In the drive of a toy spider, a clutch must let go when a child holds the legs. This part is the half that turns with the axle. The other half is an acetal gear with a recess 8.6 mm across and 1.9 mm deep. On the recess's floor stand six radial ribs, 0.4 mm high, 2.0 mm wide at the foot and 0.6 mm at the top, which start 2.7 mm from the axis. A spring presses the gear against this part with 7.4 N, and with 8.4 N when the ribs ride up. The axle offers a 2.7 mm square, 3.52 mm across its rounded corners and 1.6 mm long, which ends at a shoulder 4.6 mm across. The clutch runs in grease and should slip at 25 to 30 mN m; if dry it may reach 60. A year's need is 200,000.

The ribs' flanks rise 0.4 mm over 0.7 mm, about 30 degrees, and I give this face six grooves of the same form, so each flank bears over its whole height. The grooves start 2.5 mm from the axis, a little inside the ribs, so the ribs' inner ends never catch.

The part is nylon, because acetal wears more against acetal than against nylon. It is a disc 8.2 mm across, with 0.2 mm of room all round in the recess. At 1.6 mm it is as thick as the axle's square is long, and keeps 1.2 mm under the grooves.

The square hole is 0.04 mm tight, so the dog stays put while the clutch is put together. In use the spring holds it against the shoulder. The hole's back edge is chamfered. A mould without slides forms all of it, with the grooves in the core.

The model, in build123d:

```python
"""Clutch dog. It sits on the axle's square, and the spring holds it against the shoulder.

Z runs along the axle from its middle: the grooved face is at Z = 4.6 and looks down, and the back is at Z = 6.2.
"""

import math
from build123d import *

GEAR_DEPTH = 3.5
GEAR_WEB = 1.1
DOG_D, DOG_THICK, DOG_SQUARE, DOG_FIT = 8.2, 1.6, 2.7, 0.04
DOG_DEPTH = GEAR_DEPTH + GEAR_WEB
SHOULDER_DEPTH = DOG_DEPTH + DOG_THICK
DOG_TOOTH = (2.0, 0.6, 0.4)  # foot, top, height


def prism(points, plane, length, corner=0.0):
    """An outline on the plane, with round corners, drawn along the plane's normal."""
    with BuildPart() as part:
        with BuildSketch(plane) as outline:
            Polygon(*points, align=None)
            if corner:
                fillet(outline.vertices(), corner)
        extrude(amount=abs(length), dir=plane.z_dir * math.copysign(1, length))
    return part.part


def turned(profile, corner=0.0, corners=()):
    """A solid of revolution about Z through points (r, z); the points numbered in corners are rounded."""
    with BuildPart() as part:
        with BuildSketch(Plane.XZ) as outline:
            Polygon(*profile, align=None)
            if corners:
                fillet([v for v in outline.vertices() if any(math.dist((v.X, v.Y), profile[k]) < 1e-4 for k in corners)], corner)
        revolve(axis=Axis.Z)
    return Rot(0, 0, 50) * part.part


def dog_teeth(inner):
    """Six ribs with sloping flanks, which are cut out of the clutch face to leave its grooves."""
    foot, top, height = DOG_TOOTH
    rib = prism([(-foot / 2, 0), (foot / 2, 0), (top / 2, height), (-top / 2, height)], Plane((inner, 0, DOG_DEPTH), x_dir=(0, 1, 0), z_dir=(1, 0, 0)), DOG_D / 2 + 0.4 - inner)
    return [Rot(0, 0, 60 * k) * rib for k in range(6)]


with BuildPart() as part:
    add(turned([(0, DOG_DEPTH), (DOG_D / 2, DOG_DEPTH), (DOG_D / 2 - 0.03, SHOULDER_DEPTH), (0, SHOULDER_DEPTH)], 0.3, (2,)))
    with BuildSketch(Plane.XY.offset(DOG_DEPTH)):
        RectangleRounded(DOG_SQUARE - DOG_FIT, DOG_SQUARE - DOG_FIT, 0.25)
    extrude(amount=DOG_THICK, mode=Mode.SUBTRACT)
    chamfer(part.faces().sort_by(Axis.Z)[-1].inner_wires()[0].edges(), 0.2)
    add(dog_teeth(2.5), mode=Mode.SUBTRACT)

result = part.part
```
